- Chain sprocket on the motor that spins a combat robot's bar.
- It drives a 30-tooth sprocket at half its own speed, by ANSI 35 chain: pitch 9.525 mm, inner width 4.78 mm, link plates 8.6 mm high.
- Datum: the motor's face, z along the shaft. The chain's middle plane is at z = 28.
- Shaft: 12.7 mm in diameter, to z = 40. Its 3.175 mm square key sits 1.8 mm deep, from z = 12.5 to 31.5.
- The motor's mount has a floor at z = 10. Four screw heads stand on it up to z = 15, no closer than 21 mm to the axis.
- Torque: 9.3 N m from the motor; up to 30 N m in a hit.
- Speed 4,940 rpm; dusty; must stay at its height on the shaft.
- One a year.

Driving 30 teeth at half speed takes 15, so each tooth works twice as often as those opposite. The small key is the other worry: 30 N m presses it with 30 / 0.00635 = 4.7 kN on about 22 mm², or 215 MPa. C45 steel stands both, and at 50 mm across it adds little weight.

The toothed rim is 4.3 mm thick, centred on z = 28, with tapered sides to lead the chain on. A hub reaches down from it to z = 12. This uses nearly all of the key and stays 2 mm above the mount's floor.

The hub is 32.7 mm in diameter. It passes inside the ring of screw heads with nearly 5 mm to spare, and it also clears the link plates, whose inner edges run at 37 mm diameter. An M5 set screw at z = 20 fixes the height. The blank is turned from bar, then the teeth are milled and the keyway is cut.

CAD program (CadQuery, mm):

```python
"""Weapon pinion."""

import math
import cadquery as cq

LINK = 9.525
BUSH_D = 5.08
SEAT_R = 2.63
SPROCKET_T = 4.3
TAPER_T, TAPER_H = 1.2, 4.6  # both sides of each tooth lead the chain on
WEAPON_RUN = (30, 15, 16, 8, 35)


def tip_diameter(teeth):
    return round(LINK * (0.6 + 1 / math.tan(math.pi / teeth)) - 0.2, 1)


def toothed_rim(teeth, top):
    """The corners (diameter, z) of a sprocket's tapered rim, upward."""
    tip, low = tip_diameter(teeth), top - SPROCKET_T
    return (tip - 2 * TAPER_H, low), (tip, low + TAPER_T), (tip, top - TAPER_T), (tip - 2 * TAPER_H, top)


MOTOR_SHAFT = 12.7
MOTOR_KEY = (3.175, 19, 1.8, MOTOR_SHAFT, 22)
BAR_Z = 252
CHAIN_Z = -84
MOTOR_Z = 140
WEAPON_PINION_FACE, WEAPON_SET_Z = BAR_Z + CHAIN_Z - MOTOR_Z + SPROCKET_T / 2, 20
WEAPON_PINION = ((12.72, 12, 0.3), (32.7, 12, 1), (32.7, WEAPON_PINION_FACE - SPROCKET_T), *toothed_rim(WEAPON_RUN[1], WEAPON_PINION_FACE), (12.72, WEAPON_PINION_FACE, 0.3))


def polar(r, degrees):
    return r * math.cos(math.radians(degrees)), r * math.sin(math.radians(degrees))


def half_section(profile):
    """(radius, z) round a turned piece whose corners are (diameter, z), or (diameter, z, chamfer)."""
    points, out = [cq.Vector(c[0] / 2, c[1]) for c in profile], []
    for k, corner in enumerate(profile):
        if len(corner) > 2:
            out += [points[k] + (points[j % len(points)] - points[k]).normalized() * corner[2] for j in (k - 1, k + 1)]
        else:
            out.append(points[k])
    return [(p.x, p.y) for p in out]


def pitch_radius(teeth):
    return LINK / 2 / math.sin(math.pi / teeth)


def sprocket_arcs(teeth):
    """ISO 606 teeth for the ANSI 35 chain, midway between the least and the greatest gap, with a seat on +x.

    Gives the start of the outline, and the (middle, end) of each arc round it.
    """
    step, tip, seat = 360 / teeth, tip_diameter(teeth) / 2, cq.Vector(pitch_radius(teeth), 0)
    seating, flank = 130 - 90 / teeth, BUSH_D * (0.06 * (teeth + 2) + 0.004 * (teeth ** 2 + 180))
    foot, centre = (seat + cq.Vector(*polar(r, 180 - seating / 2)) for r in (SEAT_R, SEAT_R + flank))
    apart = math.acos((tip ** 2 + centre.Length ** 2 - flank ** 2) / (2 * tip * centre.Length))
    top = cq.Vector(*polar(tip, math.degrees(math.atan2(centre.y, centre.x) - apart)))
    middle = centre + ((foot + top) * 0.5 - centre).normalized() * flank

    def flip(p):
        return cq.Vector(p.x, -p.y)

    def turned(p, degrees):
        return polar(p.Length, math.degrees(math.atan2(p.y, p.x)) + degrees)

    arcs = []
    for k in range(teeth):
        a = k * step
        arcs += [
            (turned(flip(middle), a), turned(flip(foot), a)),
            (polar(seat.x - SEAT_R, a), turned(foot, a)),
            (turned(middle, a), turned(top, a)),
            (polar(tip, a + step / 2), turned(flip(top), a + step)),
        ]
    return turned(flip(top), 0), arcs


def tooth_gaps(teeth, z, height):
    """What is cut from a blank to leave those teeth, from height z up."""
    start, arcs = sprocket_arcs(teeth)
    gaps = cq.Workplane("XY", origin=(0, 0, z)).circle(tip_diameter(teeth) / 2 + 10).moveTo(*start)
    for middle, end in arcs:
        gaps = gaps.threePointArc(middle, end)
    return gaps.close().extrude(height)


def key_height(key):
    """This key is square, so its height is its width; the cap at 8 doesn't touch it."""
    return min(key[0], 8)


def keyway_depth(key):
    """From the axis to the floor of the hub's keyway."""
    return key[3] / 2 - key[2] + key_height(key) + 0.2


profile = WEAPON_PINION
key = MOTOR_KEY
set_screw = (5, WEAPON_SET_Z)

low, high = min(c[1] for c in profile), max(c[1] for c in profile)
wheel = cq.Workplane("XZ").polyline(half_section(profile)).close().revolve(360, (0, 0, 0), (0, 1, 0))
wheel = wheel.cut(tooth_gaps(WEAPON_RUN[1], low, high - low))

keyway = (
    cq.Workplane("XY", origin=(0, 0, low))
    .rect(keyway_depth(key), key[0], centered=(False, True))
    .extrude(high - low)
)
wheel = wheel.cut(keyway)

# the set screw comes in from +y
screw_hole = cq.Workplane("XZ", origin=(0, 0, set_screw[1])).circle(set_screw[0] / 2).extrude(-50)
result = wheel.cut(screw_hole)
```
